This rod pushes a caulking gun's plunger, and the user pulls it back by its rear end. Lengths are from the body's front face.

- Guides: two 8.5 mm bores in line, between 0 and 52.9 mm behind the face.
- Two hardened plates, cut to suit the rod, tilt and pinch it from above and below. The grip must hold when oily. The rod is threaded through them from behind.
- Plunger disc: 5.1 mm hole in 1.5 mm sheet, fixed for good against the rod's front end. It is 40 mm across and runs in the cartridge's 46 mm bore.
- Travel: the disc's seat moves from 0 to 218 mm ahead. There the rod must stop against the rear plate, 62.6 mm behind the face.
- Push: up to 1,500 N at full reach.
- The rear end hangs the gun on a 25 mm rung. With the rod fully forward it stays within 120 mm behind the face and 65 mm above the axis.
- 200,000 a year.

Plates that pinch from above and below grip a hexagon by its slanted flats, and the wedge doubles the friction. Cold-drawn C45 hexagon, 7 mm across flats, needs no machining along its length. It is 8.1 mm over the corners and slides in the 8.5 mm guides.

At 218 mm reach, held firmly in its guides and with its front end free, it would buckle at about 1,540 N; 6 mm bar would manage 830 N. But the rod only rests in its two guides and bends between them, which leaves about 1,320 N, short of the 1,500 N push. What makes it hold is the cartridge: its wall stops the disc after 3 mm to the side, and a rod held sideways at both ends takes about 6,100 N, even if it is free to tilt in its guides. 6 mm bar would take about 3,300 N that way, which is enough too, but at 6.9 mm over the corners it would sit loosely in the 8.5 mm guides.

The rear is bent 152° to a hook, 32 mm inside, and the radius of 19.5 mm is easy on the bar. In front a 5 mm spigot is milled, to be riveted over the disc. Behind it a cone from 6.4 mm leads the rod through plates and guides.

For the forward stop, two lugs, 0.8 mm high, are staked up from the upper slanted flats at assembly, 280.5 mm behind the disc's seat.

Zinc plating keeps off rust. The bar stays unhardened, so the plates will mark it.

The part in CadQuery (millimetres):

```python
"""Push rod."""

import cadquery as cq
from math import cos, pi, radians, sin

ROD_AF, ROD_FRONT = 7, -190.5
HOOK_X, HOOK_R, HOOK_ANGLE, HOOK_END = 93, 19.5, 152, 16
STAKE_X, STAKE_L, STAKE_W, STAKE_H = 90, 2.5, 3, 0.8
SPIGOT_D, SPIGOT_HEAD_D, SPIGOT_HEAD_H = 5, 6.5, 1.5
SHOULDER_D = 6.4  # a cone from here leads the rod through plates, springs and guides
DISC_T = 1.5
LEAD_IN = 0.3


def turned(point, angle, about=(0, 0)):
    """A point of the side view, turned anticlockwise."""
    x, z, a = point[0] - about[0], point[1] - about[1], radians(angle)
    return about[0] + x * cos(a) - z * sin(a), about[1] + x * sin(a) + z * cos(a)


def peened(d, length, head_d, head_h, as_set, fills=None):
    """A stud or rivet tail that stands on z = 0: upset to a head and to the hole it fills, or the chamfered stub of the same volume."""
    tail = (
        cq.Workplane("XY")
        .circle((fills or d) / 2)
        .extrude(length)
        .faces(">Z")
        .workplane()
        .circle(head_d / 2)
        .extrude(head_h)
        .faces(">Z")
        .edges()
        .fillet(0.6 * head_h)
    )
    if as_set:
        return tail
    stub_length = tail.val().Volume() / (pi * d * d / 4) + 2 * LEAD_IN ** 2 / d
    return cq.Workplane("XY").circle(d / 2).extrude(stub_length).faces(">Z").edges().chamfer(LEAD_IN)


as_set = True

bend_middle = turned((HOOK_X, 0), HOOK_ANGLE / 2, (HOOK_X, HOOK_R))
bend_end = turned((HOOK_X, 0), HOOK_ANGLE, (HOOK_X, HOOK_R))
path = (
    cq.Workplane("XZ")
    .moveTo(ROD_FRONT, 0)
    .lineTo(HOOK_X, 0)
    .threePointArc(bend_middle, bend_end)
    .polarLine(HOOK_END, HOOK_ANGLE)
)
rod = (
    cq.Workplane("YZ", origin=(ROD_FRONT, 0, 0))
    .polygon(6, ROD_AF / cos(pi / 6))
    .sweep(path)
)

lead = (
    cq.Workplane("XZ", origin=(ROD_FRONT, 0, 0))
    .polyline([(0, SHOULDER_D / 2), (2, SHOULDER_D / 2 + 2), (0, SHOULDER_D / 2 + 2)])
    .close()
    .revolve(360, (0, 0, 0), (1, 0, 0))
)
spigot = (
    peened(SPIGOT_D, DISC_T, SPIGOT_HEAD_D, SPIGOT_HEAD_H, as_set)
    .rotate((0, 0, 0), (0, 1, 0), -90)
    .translate((ROD_FRONT, 0, 0))
)
rod = rod.cut(lead).union(spigot)

if as_set:  # forward stop: on each upper flat a lug, staked up from the nick ahead of it
    lug = cq.Workplane("XY").box(STAKE_L, STAKE_W, STAKE_H).translate(
        (STAKE_X + STAKE_L / 2, 0, (ROD_AF + STAKE_H) / 2)
    )
    nick = lug.translate((-STAKE_L, 0, -STAKE_H))
    for angle in (60, -60):
        rod = rod.union(lug.rotate((0, 0, 0), (1, 0, 0), angle))
        rod = rod.cut(nick.rotate((0, 0, 0), (1, 0, 0), angle))

result = rod
```
